We need the support on which the live bars of a 690 V busway rest inside their earthed housing. It sets the height at which their ends enter the next joint.

- Datum: the housing's centre, x across, y along, z up.
- Four live bars, 4 thick, stand on edge at x -5.8, -1, 3.8 and 8.6. Their metal ends at z -30, and their wrapping at z -30.9.
- The bottom cover's flat inner face is at z -32.
- The earth bar's film begins at x -8.2. That bar takes its height from a bolted foot and must not be propped.
- The webs' inner faces are at x ±11.4. Sealant fills the housing beyond y ±240.
- Bar ends must be level within 0.5 mm.
- Load: 18 N of bars, 150 N if a plug-in box rests on their contacts before it is bolted, and light pressure from foam above.
- Impulse voltage 8 kV; bars at about 60 °C.
- 3,000 a year.

The support has to be hard, because any sink shows up as a height error at the bar ends, where only 0.5 mm is allowed. It also has to insulate, since it lies between live bars and an earthed cover. GPO-3, a glass-polyester laminate, does both. It is sawn from plain strip.

The gap from wrapping to cover is 32 - 30.9 = 1.1 mm. I fill it with 1 mm of laminate on 0.1 of adhesive tape. With the wrapping, a live bar's edge then stands 2 mm from the cover, all of it solid insulation.

The strip is 18 wide and centred under the four live bars, at x 1.4. It reaches 1.8 past the middle of each outer bar. It stops 0.6 short of the earth bar's film, so that bar can settle on its own foot, and 1 mm short of the neutral side's web.

One length of 480 runs from sealant to sealant, so each bar rests on a single surface.

The part in CadQuery (millimetres):

```python
"""Bottom liner. An insulating strip that carries the live bars and sets the height of their ends

Drawn about its own middle, from z 0 up, with the tape's 0.1 in its thickness. In the housing it is centred at x 1.4 and lies from z -32 to -30.9.
"""

import cadquery as cq

HEIGHT = 116
HOUSING_L = 500
WALL = 3
BAR_H = 60
FILM = 0.4  # two full turns of 0.2 polyester, which start and end under the bar's lower edge: no lap adds to the stack's width
BINDING_T = 0.5
STACK_H = BAR_H + 2 * FILM
RAIL_RISE = 23  # beyond the floor
CHANNEL_H = HEIGHT - 2 * (RAIL_RISE + WALL)
THROAT_L = 10
EDGE_RISE = STACK_H / 2 + BINDING_T
LINER_W = 18
LINER_T = CHANNEL_H / 2 - EDGE_RISE
BOTTOM_LINER_L = HOUSING_L - 2 * THROAT_L

result = cq.Workplane("XY").rect(LINER_W, BOTTOM_LINER_L).extrude(LINER_T)
```
